The frame inside a robot's neck stands on a turntable and carries the head's tilt axis, 166 mm above its seat, against a 50 N grab at that height. From the middle of the seat (x right, y to the rear), it is held by M4 screws at x = ±17, y = ±11; a bearing housing with a 19.9 mm spigot and four M3 screws on a 31 mm circle goes on each side, its face at x = ±28, and on the right those screws reach a gearmotor inside, 32 mm wide, 25 thick, reaching 72 below the axis. A cover of 85 mm inner diameter with a domed top is screwed on at x = ±8, y = 4, 194 mm up, where a 7 × 11 mm snap-in socket also sits at x = -7, y = -13. Build 2,000 a year.

Two parallel sides, a foot and a top call for a channel, folded from one 2 mm aluminium sheet. Its front is open, so the gearmotor goes in from there after the frame is mounted.

The feet fold inward, inside the cover, and a driver reaches their screws from above. A 50 N pull to the front or back is the worst: its 8.3 N·m at the seat hang on two of the screws, about 135 N each. Over the 10 mm from wall to screw that bends half of each foot with about 150 MPa, and 5052-H32 yields near 190.

Each side has a 20.1 mm hole that centres the housing's spigot and four 4.2 mm holes: on the left for pressed-in nuts, on the right for the motor's screws. A tab folded forward at the top holds the cover's two nuts and the socket's opening. The sides' upper corners are rounded by 12 and 16 mm to stay under the dome.

The part in FreeCAD (millimetres):

```python
"""Neck frame. A channel on the turntable; its two sides carry the tilt bearings and the tilt motor, and its top tab the socket for the head.

z counts from the floor under the robot: the seat is at 544, on a 2 mm disc that lies on the turntable's top at 542."""

import math
import FreeCAD as App
import Part
from FreeCAD import Vector

TILT_Z = 710
NECK_FOOT = 542
SHEET_T, BEND_R = 2, 2
TABLE_Z = NECK_FOOT
NECK_FRAME_Z = TABLE_Z + SHEET_T
NECK_FRAME_HALF, NECK_FRAME_FRONT, NECK_FRAME_REAR, NECK_TAB_Z = 28, -21, 26, 738
NECK_FEET = [(x, y) for x in (-17, 17) for y in (-11, 11)]
NECK_SCREWS = [(-8, 4), (8, 4)]
NECK_SOCKET_AT, NECK_SOCKET = (-7, -13), (7, 11)
TILT_PCD = 31


def across(y):
    """The plane at y, seen from the front: its axes are x and z, and it faces forward."""
    return App.Placement(Vector(0, y, 0), App.Rotation(Vector(1, 0, 0), 90))


def upright(x):
    """The plane at x: its axes are y and z, and it faces right."""
    return App.Placement(Vector(x, 0, 0), App.Rotation(Vector(1, 1, 1), 120))


def level(z):
    """The plane at z: its axes are x and y, and it faces up."""
    return App.Placement(Vector(0, 0, z), App.Rotation())


def on_circle(diameter, count, start=0):
    turns = [math.radians(start + 360 * k / count) for k in range(count)]
    return [(diameter / 2 * math.cos(turn), diameter / 2 * math.sin(turn)) for turn in turns]


TILT_SCREWS = on_circle(TILT_PCD, 4, 45)
X, Y, Z = Vector(1, 0, 0), Vector(0, 1, 0), Vector(0, 0, 1)
CLINCH_HOLE = {3: 4.2, 4: 5.4, 5: 6.4}  # self-clinching nuts; an M3 standoff takes the same hole as the M3 nut
CLEAR_HOLE = {3: 3.4, 4: 4.5, 5: 5.5}


def bend(centre, u, v, along, t, r):
    """A square bend about the line from centre along a vector; it turns from direction u to direction v."""
    centre, mid = Vector(*centre), (u + v).normalize()
    inner, outer = [Part.Arc(centre + u * k, centre + mid * k, centre + v * k).toShape() for k in (r, r + t)]
    ends = [Part.makeLine(centre + w * r, centre + w * (r + t)) for w in (u, v)]
    return Part.Face(Part.Wire([inner, ends[1], outer, ends[0]])).extrude(along)


def profile(outline):
    """A face in XY from corners (u, v) or (u, v, radius)."""
    points = [Vector(p[0], p[1], 0) for p in outline]
    corners = []
    for k, p in enumerate(outline):
        corner = points[k]
        if len(p) == 2:
            corners.append([corner])
            continue
        radius = p[2]
        before = (points[k - 1] - corner).normalize()
        after = (points[(k + 1) % len(points)] - corner).normalize()
        half = before.getAngle(after) / 2
        reach = radius / math.tan(half)
        middle = (before + after).normalize() * (radius / math.sin(half) - radius)
        corners.append([corner + before * reach, corner + middle, corner + after * reach])
    edges = []
    for k, corner in enumerate(corners):
        edges.append(Part.makeLine(corners[k - 1][-1], corner[0]))
        if len(corner) == 3:
            edges.append(Part.Arc(*corner).toShape())
    return Part.Face(Part.Wire(edges))


def leaf(plane, t, outline, holes=(), slots=()):
    """One flat of a folded piece, t thick from the plane. outline: corners (u, v) or (u, v, radius); holes: (centres, diameter); slots: (centres, width, height, radius)."""
    flat = profile(outline).extrude(Z * t)
    for centres, diameter in holes:
        for u, v in centres:
            flat = flat.cut(Part.makeCylinder(diameter / 2, t + 2, Vector(u, v, -1)))
    for centres, width, height, radius in slots:
        for u, v in centres:
            corners = [(u + a * width / 2, v + b * height / 2, radius) for a, b in ((-1, -1), (1, -1), (1, 1), (-1, 1))]
            flat = flat.cut(profile(corners).extrude(Z * (t + 2)).translated(Z * -1))
    return flat.transformed(plane.toMatrix())


def both_sides(right):
    """An outline from its right half."""
    return [*right, *[(-p[0], *p[1:]) for p in right[::-1]]]


def on_right(points):
    return [p for p in points if p[0] > 0]


def folded(middle, right):
    """A piece that is the same on both sides, from its middle and what hangs on its right."""
    side = right[0].multiFuse(right[1:])
    return middle[0].multiFuse([*middle[1:], side, side.mirror(Vector(0, 0, 0), X)]).removeSplitter()


t, r = SHEET_T, BEND_R
web, back, heel, top = NECK_FRAME_HALF - t - r, NECK_FRAME_REAR - t - r, NECK_FRAME_Z + t + r, TILT_Z + 21
outline = [(web, heel + 3), (web, TILT_Z + 4), (14, TILT_Z + 14, 6), (14, NECK_TAB_Z - t - r)]
middle = [leaf(across(NECK_FRAME_REAR), t, both_sides(outline), [([(0, z) for z in (580, 620, 660)], 24)]),
          bend((-14, back, NECK_TAB_Z - t - r), Y, Z, X * 28, t, r),
          leaf(level(NECK_TAB_Z - t), t, both_sides([(14, -23, 3), (14, back)]), [(NECK_SCREWS, CLINCH_HOLE[3])], [([NECK_SOCKET_AT], NECK_SOCKET[0] + 0.3, NECK_SOCKET[1] + 0.3, 0.4)])]
side = [(-18, heel), (18, heel), (back, heel + 3), (back, TILT_Z + 4), (back - 2, TILT_Z + 7), (back - 2, top, 12), (NECK_FRAME_FRONT, top, 16), (NECK_FRAME_FRONT, heel + 3)]
holes = [([(0, TILT_Z)], 20.1), ([(y, TILT_Z + z) for y, z in TILT_SCREWS], CLINCH_HOLE[3])]

result = folded(middle, [
    bend((web, back, heel + 3), Y, X, Z * (TILT_Z + 1 - heel), t, r),
    leaf(upright(NECK_FRAME_HALF - t), t, side, holes),
    bend((web, -18, heel), X, Z * -1, Y * 36, t, r),
    leaf(level(NECK_FRAME_Z), t, [(10, -18, 3), (web, -18), (web, 18), (10, 18, 3)], [(on_right(NECK_FEET), CLEAR_HOLE[4])])])
Part.show(result)
```
